Please design the stiffener that carries the stern drive's push into the hull of a small workboat. There are two per boat, 20 a year.

Heights are from the keel. The bottom plate's top is at 10 and the deck's underside at 895. The transom is a 5 mm aluminium plate, welded to both. Outside it, the drive's bracket has two upright plates whose inner faces are 75 mm either side of the centreline. Your part backs one of them from inside.

At full thrust each stiffener sees 0.84 kNm of fore-and-aft bending, greatest at height 440. An exhaust box stands 108 mm ahead of the transom's inner face, and its foot begins 94 mm from the centreline. The space is damp bilge.

The push bends the transom between bottom and deck, so the stiffener runs the whole 885 mm between them. It is a flat upright plate, laser-cut from 5052-H32, which welds to the hull's own aluminium and needs no bending.

I make it 100 mm deep, which leaves 8 mm to the exhaust box, and 8 mm thick. Taken alone, its section modulus is 8 × 100² / 6 = 13,300 mm³, so 0.84 kNm gives 63 MPa. The transom welded along its aft edge acts as a flange and lowers that. The most stressed edge is the free one, away from the long weld.

It starts 75 mm from the centreline, directly behind the bracket's plate, so the thin transom isn't bent between the two. Both aft corners are cut off by 15 mm to clear the seams that join the transom to bottom and deck.

The part in FreeCAD (millimetres):

```python
"""Transom rib, drawn lying flat: x runs aft, with the transom's inner face at 2895, y is the height from the keel, and z the thickness."""

import FreeCAD as App
import Part
from FreeCAD import Vector

SKIN = 5
BOTTOM = 10
DECK = 900
STERN = 2900
UNDER_DECK = DECK - SKIN
GIRDER = 8
TRANSOM_RIB = 100
CHAMFER = 15

aft = STERN - SKIN
outline = Part.makePolygon([
    Vector(aft - TRANSOM_RIB, BOTTOM, 0),
    Vector(aft - CHAMFER, BOTTOM, 0),
    Vector(aft, BOTTOM + CHAMFER, 0),
    Vector(aft, UNDER_DECK - CHAMFER, 0),
    Vector(aft - CHAMFER, UNDER_DECK, 0),
    Vector(aft - TRANSOM_RIB, UNDER_DECK, 0),
    Vector(aft - TRANSOM_RIB, BOTTOM, 0),
])
plate = Part.Face(outline).extrude(Vector(0, 0, GIRDER))

result = plate
Part.show(result)
```
